The on-off switch of a toy truck sits inside the body, and a child needs something to push from outside. Depths are from the inner face of the rear wall, which is 2.2 mm thick.

- The wall has a slot 7.4 mm wide and 5.9 mm high.
- The switch's body starts 2 mm inside the wall. Its lever, 2 mm wide and 1.5 mm high, comes out through the slot and ends 0.15 mm short of the outside. It lies 3.2 mm above the slot's lower edge.
- The switch stands on a board, whose edge is 1.8 mm inside the wall and whose top is 1 mm above the slot's lower edge.
- The lever travels 2 mm, centred on the slot, and needs about 2 N.
- The piece must not fall out or be pulled out through the wall.
- 50,000 a year.

The lever ends inside the wall's thickness, so a finger can touch it but gets no proper hold. A knob 4.4 mm square slips over it and stands 1.8 mm proud of the wall. With 2 mm of travel it uses 6.4 of the slot's 7.4 mm, so the switch's own stops end the movement and not the slot.

The knob grows from a plate 11 x 6 mm and 1.2 mm thick, which lies in the 2 mm between wall and switch, 0.3 mm clear of the wall and of the board's edge. At either end of travel the plate still laps the slot's sides by 0.8 mm, so the wall itself keeps the piece in. No screw or clip is needed.

The pocket is 2.15 x 1.65 mm and 3.55 mm deep, an easy fit on the lever.

In ABS it is a simple two-part moulding, open at the back for the pocket. The knob's outer edges are chamfered by 0.4 mm for the finger.

The part in CadQuery (millimetres):

```python
"""Slider. Its pocket slips over the switch's lever, and the rear wall keeps it there.
z points out of the truck's body; z = 0 is the plate's outer face, 0.3 mm inside the rear wall's inner face."""

import cadquery as cq

DRAFT = 0.75
WALL = 2.2
BLOCK_REAR = -78
SWITCH_X = -71.6
SWITCH_H = 4.5
LEVER_L, LEVER_W, LEVER_H, LEVER_PLAY = 4, 2, 1.5, 0.15
SLIDER_X = BLOCK_REAR + WALL + 0.3
KNOB = 4.4
KNOB_L = 4.3
SLIDER_W = 11
SLIDER_H = 6
SLIDER_T = 1.2

plate = (
    cq.Workplane("XY", origin=(0, 0, -SLIDER_T))
    .rect(SLIDER_W, SLIDER_H)
    .extrude(SLIDER_T)
    .edges("|Z")
    .fillet(0.5)
)

knob = (
    cq.Workplane("XY")
    .rect(KNOB, KNOB)
    .extrude(KNOB_L, taper=DRAFT)
    .faces(">Z")
    .edges()
    .chamfer(0.4)
)

tip = SLIDER_X - (SWITCH_X - SWITCH_H / 2 - LEVER_L)
pocket = (
    cq.Workplane("XY", origin=(0, 0, -SLIDER_T))
    .rect(LEVER_W + LEVER_PLAY, LEVER_H + LEVER_PLAY)
    .extrude(SLIDER_T + tip)
)
# The pocket's depth is measured from the plate's inner face.
pocket = pocket.intersect(
    cq.Workplane("XY", origin=(0, 0, -SLIDER_T))
    .rect(SLIDER_W, SLIDER_H)
    .extrude(SLIDER_T + tip)
)

result = plate.union(knob).cut(pocket)
```
